Soft contact face of a vacuum gripper for cartons.

- It is fixed under a flat aluminium plate, 440 x 280 mm. Datum: the plate's centre.
- The plate has 60 suction valves, 10 across x at 40 mm pitch and 6 across y at 42 mm. Each valve's body is 10 mm in diameter and stands 4 mm out of the plate.
- Twelve M3 countersunk screws in the plate must be reached with a 2 mm key while the pad is on: y = ±135 at x = 0, ±107.5 and ±215; x = ±215 at y = 0.
- Cartons weigh up to 30 kg, with tape, seams and slight bulges. Vacuum is 60 kPa. Needed pull: 450 N, with a factor of at least 2.
- Carton dust, six grips a minute. 150 a year, plus replacements.

Each valve needs its own sealed pocket against the carton, so the pad is one sheet of closed-cell foam with a hole round every valve. Open cells would let air leak from pocket to pocket.

Holes of 22 mm give 60 × 380 mm² = 22,800 mm², which pulls 1,370 N at 60 kPa, three times the need. They leave 18 mm of foam between neighbours along x and 20 mm along y for sealing.

The sheet is 20 mm thick: the valves stand 4 mm into the holes, and the remaining depth can give over tape and bulges before a carton touches them. How well it seals on seams has to be tried.

Twelve 6 mm holes let a key reach the plate's screws, so the plate comes off without peeling the pad. The pad is cut to the plate's size and bonded to it over the whole face.

CAD program (build123d, mm):

```python
"""Gripper pad. z = 0 is the face that meets the carton, under the plate's centre; the plate lies on z = 20."""

from types import SimpleNamespace as Sizes
from build123d import *

GRIP_L = 440
GRIP_W = 280
PAD_H = 20
GRIP_RIM = 10
CUP_GRID = (40, 42, 10, 6)
CUP_D = 22
KEY_WAY_D = 6
PITCH = {3: 0.5, 4: 0.7, 5: 0.8, 6: 1, 8: 1.25, 10: 1.5, 12: 1.75, 20: 2.5}
OVER = 0.2
FLIP, SIDES, CUT = Rot(180, 0, 0), (-1, 1), Mode.SUBTRACT


def holes(spots, d, depth, tap=False, blind=False, ream=False, bore=None, sink=0, pitch=None):
    """Like holes; each spot lies on the face and looks out of it. bore: a counterbore's diameter and depth."""
    return Sizes(spots=list(spots), d=d, depth=depth, tap=tap, blind=blind, ream=ream, bore=bore, sink=sink, pitch=pitch or PITCH.get(d))


def pilot(h):
    """The diameter and the full depth to which a hole is drilled first."""
    if h.tap:
        return round((h.d - h.pitch) * 10 + 0.01) / 10, h.depth + 3 * h.pitch * h.blind
    return (h.d - 0.2, h.depth + 0.5 * h.blind) if h.ream else (h.d, h.depth)


def drill(*sets):
    for h in sets:
        r, (core, end) = h.d / 2, pilot(h)
        mouth = [(h.bore[0] / 2, OVER), (h.bore[0] / 2, -h.bore[1]), (r, -h.bore[1])] if h.bore else [(h.sink / 2 + OVER, OVER), (r, r - h.sink / 2)] if h.sink else [(r, OVER)]
        floor = [(core / 2, -h.depth), (core / 2, -end), (0, -end - 0.3 * core)] if h.blind else [(0, -h.depth)]
        tool = Solid.revolve(Face(Wire.make_polygon([(x, 0, z) for x, z in [(0, OVER), *mouth, (r, -h.depth), *floor]])), 360, Axis.Z)
        with Locations(*h.spots):
            add(tool, mode=CUT)


def grip_spots(z):
    x, y = (GRIP_L - GRIP_RIM) / 2, (GRIP_W - GRIP_RIM) / 2
    return [Pos(k * x, s * y, z) * FLIP for k in (-1, -0.5, 0, 0.5, 1) for s in SIDES] + [Pos(s * x, 0, z) * FLIP for s in SIDES]


PAD_HOLES = (holes(grip_spots(0), KEY_WAY_D, PAD_H),)  # the key reaches the plate's screws through these
CUPS = GridLocations(*CUP_GRID).locations


def perforated(d):
    with BuildSketch() as sheet:
        Rectangle(GRIP_L, GRIP_W)
        pierce(CUPS, d)
    return sheet.sketch


def pierce(points, d):
    with Locations(*points):
        Circle(d / 2, mode=CUT)


with BuildPart() as piece:
    extrude(perforated(CUP_D), PAD_H)
    drill(*PAD_HOLES)

result = piece.part
```
